Outer half of the gear case beside an AGV wheel; it also carries the wheel's spindle. Datum: wheel axis, and the joint with a 20 mm steel plate whose top edge is 85 mm up. The plate is drilled to suit you.

- Gears: Ø150 on the axis; Ø135, 136.4 ahead, 5.6 up; Ø78, 230 ahead, 31 down. They reach 23, 29 and 23 mm outboard.
- Beyond the second: pin head Ø31, from 30 to 36.
- Beyond the third: bearing 47 × 12, from 24.
- Spindle: seats 40 outboard, Ø90 pilot 10 long, eight M10 on Ø115 reaching 15 deep.
- Room: wheel Ø300 from 43 outboard; frame 88.5 behind the axis; at most 100 below it.

Worst load: 31.1 kN upward, 109 outboard. Grease-filled, renewed with the wheel on; dust and water outside. 200 a year.

Ductile iron, sand cast with the gear room in it and then machined all over, saves milling the whole room out of a 40 mm slab. The body is 375 mm long and 181 high, and reaches 92 mm below the axis.

The room is 24 mm deep, 30 at the middle gear, and clears the tips by 3 mm. That leaves a 16 mm floor for the spindle's threads. The load's moment at the spindle's seat is 31.1 kN × 69 mm = 2.15 kN·m, which pulls the worst M10 with 4 × 2,150 / (8 × 0.115) = 9.3 kN.

Eight M8 screws hold the body to the plate. One of its two dowels stands in a slot, so small pitch errors don't bind. Two M8 jacking threads push the body off.

The grease nipple is 187 mm from the axis, clear of the wheel, and the drain lies under the first gear. A 3 mm lip laps over the plate's top edge and sheds dust and water clear of the joint. Its underside is 86 mm up, 1 mm above the plate's edge, because the dowels already set the body's height: with no gap, a few tenths of error would keep the body off its dowels. The lip takes no screws, which would bend it down across the gap; the eight M8 screws hold the body, and the plate's edge needs no threads.

CAD program (build123d, mm):

```python
"""Case body. Cast with its lip and its gear room, and machined all over.

x runs to the rear and y up from the wheel's axis; z runs inboard from the joint, so all of the body but its lip lies at negative z."""

import math
from build123d import *

def polar(radius, angle):
    return radius * math.cos(math.radians(angle)), radius * math.sin(math.radians(angle))


def circle_of(count, diameter, start=0):
    return [polar(diameter / 2, start + 360 * k / count) for k in range(count)]


CLEARANCE = {2.5: 2.7, 3: 3.4, 4: 4.5, 5: 5.5, 6: 6.6, 8: 9, 10: 11, 12: 13.5}
COUNTERBORE = {4: 8, 6: 11, 8: 15, 10: 18, 12: 20}
REAM_STOCK = 0.15
EDGE, MOUTH = 0.5, 0.3  # lead-in on seats and edges; on tapped and reamed holes
PIN_GRIP = 0.02
DOWEL_HOLE = 11
B6005 = (25, 47, 12)
CASE_T = 40
MOTOR_AT = (-230, -31)  # from the wheel's axis: to the rear, up
CASE_TOP, CASE_BOTTOM, CASE_TAIL, CASE_NOSE = 89, -92, 88, -287
NOSE_TOP, SLOPE_END, TAIL_CUT = 19, -176, (28, 32)
PLATE_TOP = 85
LIP_GAP = 1  # over the plate's edge, as the dowels set the body's height
LIP_T = CASE_TOP - PLATE_TOP - LIP_GAP
LIP_W = 10
LIP_FROM = -172
GEAR_ROOM, CAVITY_DEPTH, CAVITY_PLAY, CUSP_R = 24, 30, 3, 6  # depth at pinion and output gear; at the idler
CASE_SCREWS = [(68, 60), (55, -74), (-66, 72), (-66, -76), (-187, 68), (-160, -79), (-240, 28), (-250, -80)]
CASE_DOWELS = [(33, -81), (-215, 48)]
CASE_DOWEL_D = 8
CASE_SINK = 11
DOWEL_SLOT_L = 10  # the second dowel stands in a slot that points at the first
JACK_HOLES, JACK_THREAD = [(-205, -82), (78, 38)], 16  # two M8 screws push the body off its dowels
CASE_NIPPLE_AT = (-185, 30)
DRAIN_AT = (0, CASE_BOTTOM, -GEAR_ROOM / 2)
DRAIN_THREAD = 10
CASE_MODULE = 3
PINION_TEETH = 24
IDLER_TEETH = 43
OUTPUT_TEETH = 48
OUTPUT_SPAN, PINION_SPAN = CASE_MODULE * (OUTPUT_TEETH + IDLER_TEETH) / 2, CASE_MODULE * (IDLER_TEETH + PINION_TEETH) / 2
MOTOR_SPAN = math.hypot(*MOTOR_AT)
IDLER_ANGLE = math.degrees(math.atan2(MOTOR_AT[1], MOTOR_AT[0]) - math.acos((OUTPUT_SPAN**2 + MOTOR_SPAN**2 - PINION_SPAN**2) / (2 * OUTPUT_SPAN * MOTOR_SPAN)))
IDLER_AT = polar(OUTPUT_SPAN, IDLER_ANGLE)
CAVITIES = [(at, CASE_MODULE * (teeth + 2) + 2 * CAVITY_PLAY) for at, teeth in (((0, 0), OUTPUT_TEETH), (IDLER_AT, IDLER_TEETH), (MOTOR_AT, PINION_TEETH))]
END_PLAY = 0.4
IDLER_HEAD_D = 31
IDLER_SEAT = 6.5
PINION_RELIEF_D = 38
PINION_RELIEF = 1
PINION_BEARING_SEAT = B6005[2] + END_PLAY
SPINDLE_PILOT_D = 90
SPINDLE_SCREWS = circle_of(8, 115, 22.5)


def chamfered(points):
    """Corner points (a, b) or (a, b, chamfer) of a closed outline, with the chamfers cut."""
    out = []
    for before, here, after in zip([points[-1], *points], points, [*points[1:], points[0]]):
        for other in (before, after) if len(here) > 2 else (None,):
            step = here[2] / math.dist(here[:2], other[:2]) if other else 0
            out.append(tuple(h + (o - h) * step for h, o in zip(here[:2], other or here)))
    return out


def section(*points):
    """Half section of a turned piece from corners (diameter, z) or (diameter, z, chamfer)."""
    with BuildSketch(Plane.XZ) as half:
        with BuildLine():
            Polyline(*chamfered([(p[0] / 2, *p[1:]) for p in points]), close=True)
        make_face()
    return half.sketch


def cutter(*points):
    """What a tool takes out of a hole whose mouth is at z = 0, from corners (diameter, depth) going down."""
    with BuildPart() as hole:
        revolve(section((0, 0), *[(d, -depth) for d, depth in points], *([(0, -points[-1][1])] if points[-1][0] else [])), Axis.Z)
    return hole.part


def drill_point(d, depth):
    return (d, depth), (0, depth + d / 2 / math.tan(math.radians(59)))


def plain(d, depth):
    return cutter((d, 0), (d, depth))


def seat(d, depth, edge=EDGE):
    """A bored seat or a hole that is reamed or tapped right through, with its lead-in."""
    return cutter((d + 2 * edge, 0), (d, edge), (d, depth))


def reamed(d, depth):
    return cutter((d + 2 * MOUTH, 0), (d, MOUTH), (d, depth), (d - REAM_STOCK, depth), *drill_point(d - REAM_STOCK, depth + 1))


def counterbored(size, sink, depth):
    return cutter((COUNTERBORE[size] + 2 * MOUTH, 0), (COUNTERBORE[size], MOUTH), (COUNTERBORE[size], sink), (CLEARANCE[size], sink), (CLEARANCE[size], depth))


FACING = {"+Z": (0, 0, 0), "-Z": (180, 0, 0), "+X": (0, 90, 0), "-X": (0, -90, 0), "+Y": (-90, 0, 0), "-Y": (90, 0, 0)}


def on(points, z=None, face="+Z"):
    """Places on a face that looks that way: points (x, y) at the height z, or points (x, y, z)."""
    return [Location((*p, z) if len(p) == 2 else p, FACING[face]) for p in points]


def holes(tool, points, z=None, face="+Z"):
    with Locations(*on(points, z, face)):
        add(tool, mode=Mode.SUBTRACT)


MIDDLE = [(0, 0)]
CASE_OUTLINE = [(CASE_NOSE, CASE_BOTTOM, EDGE), (CASE_TAIL - TAIL_CUT[0], CASE_BOTTOM), (CASE_TAIL, CASE_BOTTOM + TAIL_CUT[1]), (CASE_TAIL, CASE_TOP - TAIL_CUT[1]),
                (CASE_TAIL - TAIL_CUT[0], CASE_TOP), (SLOPE_END, CASE_TOP), (CASE_NOSE, NOSE_TOP)]
LIP_TO = CASE_TAIL - TAIL_CUT[0]
DRAIN_L = -CASE_BOTTOM - CAVITIES[0][1] / 2 + 1
DOWEL_SLOT_ANGLE = math.degrees(math.atan2(CASE_DOWELS[0][1] - CASE_DOWELS[1][1], CASE_DOWELS[0][0] - CASE_DOWELS[1][0]))


def dowel_slot():
    with BuildSketch() as slot:
        with Locations(CASE_DOWELS[1]):
            SlotOverall(DOWEL_SLOT_L, CASE_DOWEL_D + PIN_GRIP, rotation=DOWEL_SLOT_ANGLE)
    return slot.sketch


with BuildPart() as body:
    with BuildSketch():
        Polygon(*chamfered(CASE_OUTLINE), align=None)
    extrude(amount=-CASE_T)
    chamfer(body.edges().group_by(Axis.Z)[0], EDGE)
    with Locations((LIP_FROM, PLATE_TOP + LIP_GAP, 0)):
        Box(LIP_TO - LIP_FROM, LIP_T, LIP_W, align=Align.MIN)
    with BuildSketch() as cavity:
        for at, d in CAVITIES:
            with Locations(at):
                Circle(d / 2)
        fillet([v for v in cavity.vertices() if sum(abs(math.dist(at, (v.X, v.Y)) - d / 2) < 0.01 for at, d in CAVITIES) == 2], CUSP_R)
    extrude(amount=-GEAR_ROOM, mode=Mode.SUBTRACT)
    holes(plain(CAVITIES[1][1], CAVITY_DEPTH), [IDLER_AT], 0)
    holes(seat(B6005[1], PINION_BEARING_SEAT), [MOTOR_AT], -GEAR_ROOM)
    holes(plain(PINION_RELIEF_D, PINION_BEARING_SEAT + PINION_RELIEF), [MOTOR_AT], -GEAR_ROOM)
    holes(seat(SPINDLE_PILOT_D, CASE_T - GEAR_ROOM), MIDDLE, -CASE_T, "-Z")
    holes(seat(10, CASE_T - GEAR_ROOM, MOUTH), SPINDLE_SCREWS, -CASE_T, "-Z")
    holes(counterbored(8, CASE_SINK, CASE_T), CASE_SCREWS, -CASE_T, "-Z")
    holes(seat(IDLER_HEAD_D, IDLER_SEAT), [IDLER_AT], -CAVITY_DEPTH)
    holes(reamed(CASE_DOWEL_D, DOWEL_HOLE), CASE_DOWELS[:1], 0)
    extrude(dowel_slot(), -DOWEL_HOLE, mode=Mode.SUBTRACT)
    chamfer([e for e in body.edges(Select.LAST) if e.bounding_box().min.Z > -EDGE], MOUTH)
    holes(seat(6, CASE_T - CAVITY_DEPTH, MOUTH), [CASE_NIPPLE_AT], -CASE_T, "-Z")
    holes(seat(DRAIN_THREAD, DRAIN_L, MOUTH), [DRAIN_AT], face="-Y")
    holes(seat(CLEARANCE[8], CASE_T - JACK_THREAD, MOUTH), JACK_HOLES, -CASE_T, "-Z")
    holes(seat(8, JACK_THREAD, MOUTH), JACK_HOLES, 0)

result = body.part
```
